Each end of a motor's stator stack needs an insulator that carries the coils round the tooth ends and keeps the wire off the steel, at winding temperatures up to a 140 °C trip; with two per motor, 6,000 are needed a year. From the stack's end face and axis, the stack is 88 mm across with a 49.4 mm bore that must stay open for the rotor, and has twelve teeth 7 mm wide between radii of 26.4 and 38.5 mm, four 2.5 mm holes on an 82 mm circle in line with teeth, and a 5 mm key notch in the rim behind the tooth next to one of those. The stack slides into its housing one end first: the insulator on that end passes the housing's key, which reaches in to 42.4 mm radius, and enters a ledge of 86.6 mm bore. The key ends 2 mm short of the stack's other end face. Slot liners 0.25 mm thick stand 2.5 mm out along the tooth sides, the winding builds up 2.5 mm thick at the tooth tip and 5.4 mm at the root, and at one end a flat ring-shaped circuit board rests 9.5 mm from the stack.

Twelve identical coil seats in one ring, 6,000 times a year, call for an injection mould. PPS with 40 % glass stays stiff above the 140 °C trip and is flame-retardant by nature. The part is the same for both ends, so one mould serves. Turned over for the trailing end, its key notch no longer lies over the stack's, but the key does not reach that end.

A cap 3.5 mm high crosses each tooth, with 1 mm corner radii for the wire. It is 6.8 mm wide, which leaves 0.1 mm a side before the liners. The thickest winding then ends 3.5 + 5.4 = 8.9 mm up. Cheeks 9.5 mm high hold the coil at both ends and carry the board 0.6 mm clear of it. The inner cheeks start at 24.8 mm radius, just outside the stator bore.

The caps are hollowed from the stack side to walls of 1.5 to 2 mm. A flat rim 86 mm across joins them, notched 6 mm wide for the key. Four tapered pegs, 2.3 mm at the root, locate the part in the stack's holes.

CAD program (CadQuery, mm):

```python
"""End insulator. Lies on the stack at z = 0: a cap on each tooth between two cheeks that hold the coil. The liners lap over the caps."""

import cadquery as cq

MOULD_DRAFT = 1
SLOTS, FIRST_TOOTH = 12, 45
STATOR_D = 88.09
TOOTH_W = 7
TOOTH_TIP = 26.4
TOOTH_ROOT = 38.5
PEG_CIRCLE = 82
PEG_D = 2.3
PEG_L = 3
PEGS = 4
STATOR_KEY = (5, 5, 10)
STATOR_KEY_R = 42.4
STATOR_KEY_ANGLE = FIRST_TOOTH + 360 / SLOTS  # behind the second tooth
INSULATOR_D, INSULATOR_H, INSULATOR_WALL, CAP_H, CAP_R, INSULATOR_PLAY = 86, 9.5, 1.5, 3.5, 1, 0.1
CHEEK_IN_W, CHEEK_OUT_W = 10, 14


def key_notch(height, play):
    floor, mouth = STATOR_KEY_R - 0.2, STATOR_D / 2 + 0.6
    return (
        cq.Workplane("XY")
        .box(mouth - floor, STATOR_KEY[0] + play, height, centered=(False, True, False))
        .translate((floor, 0, 0))
        .rotate((0, 0, 0), (0, 0, 1), STATOR_KEY_ANGLE - FIRST_TOOTH)
    )


inner, outer, wall = TOOTH_TIP - INSULATOR_PLAY, TOOTH_ROOT + INSULATOR_PLAY, INSULATOR_WALL
half = TOOTH_W / 2 - INSULATOR_PLAY

ring = (
    cq.Workplane("XY")
    .circle(INSULATOR_D / 2)
    .polygon(SLOTS, 2 * (outer + 0.2), circumscribed=True)
    .extrude(wall)
    .cut(key_notch(wall, play=1))
)

inner_cheeks = (
    cq.Workplane("XY")
    .polarArray(inner - wall / 2, 0, 360, SLOTS)
    .rect(wall, CHEEK_IN_W)
    .extrude(INSULATOR_H, taper=MOULD_DRAFT)
)
outer_cheeks = (
    cq.Workplane("XY")
    .polarArray(outer + wall / 2, 0, 360, SLOTS)
    .rect(wall, CHEEK_OUT_W)
    .extrude(INSULATOR_H, taper=MOULD_DRAFT)
)

hollow = (
    cq.Workplane("XY")
    .placeSketch(cq.Sketch().rect(outer - inner - 1, 2 * (half - wall)).vertices().fillet(0.8))
    .extrude(CAP_H - wall, taper=2 * MOULD_DRAFT)
)
cap = (
    cq.Workplane("XY")
    .box(outer - inner + wall, 2 * half, CAP_H, centered=(True, True, False))
    .edges("|X and >Z")
    .fillet(CAP_R)
    .cut(hollow)
    .val()
)
caps = (
    cq.Workplane("XY")
    .polarArray((inner + outer) / 2, 0, 360, SLOTS)
    .eachpoint(lambda loc: cap.moved(loc))
)

peg = cq.Solid.makeCone(PEG_D / 2 - 0.1, PEG_D / 2, PEG_L, pnt=cq.Vector(0, 0, -PEG_L))
pegs = (
    cq.Workplane("XY")
    .polarArray(PEG_CIRCLE / 2, 0, 360, PEGS)
    .eachpoint(lambda loc: peg.moved(loc))
)

result = ring.union(outer_cheeks).union(inner_cheeks).union(caps).union(pegs)
```
